Four identical supports carry a microscope's upper plate, about 5 kg together with its optics, over its lower plate. They stand at the corners of a 184 x 190 mm rectangle. Both plates are 12 mm thick, have 6.6 mm holes at these corners, and lie 153 mm apart face to face; 0.5 mm of that, at the top, is taken by a levelling shim. From 122 to 129 mm above the lower plate each support passes through a rubber ring with a 25 mm bore, which it must not touch in normal use. A stage steps beneath the optics all through a run, so sideways sway should stay above 100 Hz. The bay is dark and stray laser light is unwelcome. 3,200 are needed a year.

The sway limit asks for a stiff support, with a margin for joints that give a little. Four 20 mm aluminium bars, 152.5 mm long and clamped at both ends, give 4 x 12EI/L³ = 7.3 kN/mm. With 5 kg on top that sways near 190 Hz. The same 20 mm leaves 2.5 mm all round inside the rubber ring.

The length is the 153 mm gap less the 0.5 mm shim. The shims take up small differences between posts.

Each end has an M6 thread 15 mm deep, with the tap drill going 3 mm deeper. An M6 x 25 screw through the 12 mm plate reaches about 13 mm into it. Both ends are alike, so a post can't be fitted the wrong way up.

It is a plain turned part from 20 mm 6061 bar, with 0.5 mm chamfers so that no burr lifts it off the plate. Black anodising keeps down reflections.

The part in build123d (millimetres):

```python
"""Post."""

import math
from build123d import *

UP = (0, 0, 1)
DOWN = (0, 0, -1)
CUT = Mode.SUBTRACT
TABLE_Z = 248
RAIL_H = 13
LIFT = 40
TRAY_Z = TABLE_Z + RAIL_H
TRAY_FLOOR = 5
CARTRIDGE_Z = TRAY_Z + TRAY_FLOOR
CELL_Z = CARTRIDGE_Z + 35
CELL_T = 2
SET_DOWN = 1
SEAT_Z = CELL_Z + LIFT - SET_DOWN
SEAT = (42, 50, 8)
PELTIER = (20, 40, 4)
BLOCK_T = 18
ARM_Z = SEAT_Z - SEAT[2] - PELTIER[2] - BLOCK_T
SADDLE_Z = ARM_Z - RAIL_H - BLOCK_T
BENCH_Z = SADDLE_Z - RAIL_H
BENCH_T = 12
PARFOCAL = 45
FOCUS_H = 32
SHOULDER_Z = SEAT_Z + CELL_T + PARFOCAL
OPTICS_Z = SHOULDER_Z + FOCUS_H + BENCH_T
POST_SHIM = 0.5  # peeled until the optics stand square to the stage beneath them
POST_D, POST_L = 20, OPTICS_Z - BENCH_T - BENCH_Z - POST_SHIM
POST_THREAD, EDGE = 15, 0.5
THREADS = {2: (0.4, 1.6, 2.4), 3: (0.5, 2.5, 3.4), 4: (0.7, 3.3, 4.5), 6: (1, 5, 6.6), 2.9: (1.3, 2.4, 3.4), 3.5: (1.6, 2.8, 4.5)}


def facing(way, points):
    return [Location(Plane(p, z_dir=way)) for p in points]


def rod(d, z0, z1, places=((0, 0),), mode=Mode.ADD):
    with Locations(*places), Locations((0, 0, (z0 + z1) / 2)):
        Cylinder(d / 2, abs(z1 - z0), mode=mode)


def blind(d, depth, places):
    """Tapped holes, drilled three pitches deeper than their threads."""
    rod(d, 0, -depth, places, CUT)
    rod(THREADS[d][1], 0, -depth - math.ceil(3 * THREADS[d][0]), places, CUT)


with BuildPart() as p:
    rod(POST_D, 0, POST_L)
    chamfer(p.edges().filter_by(GeomType.CIRCLE), EDGE)
    blind(6, POST_THREAD, facing(DOWN, [(0, 0, 0)]) + facing(UP, [(0, 0, POST_L)]))

result = p.part
```
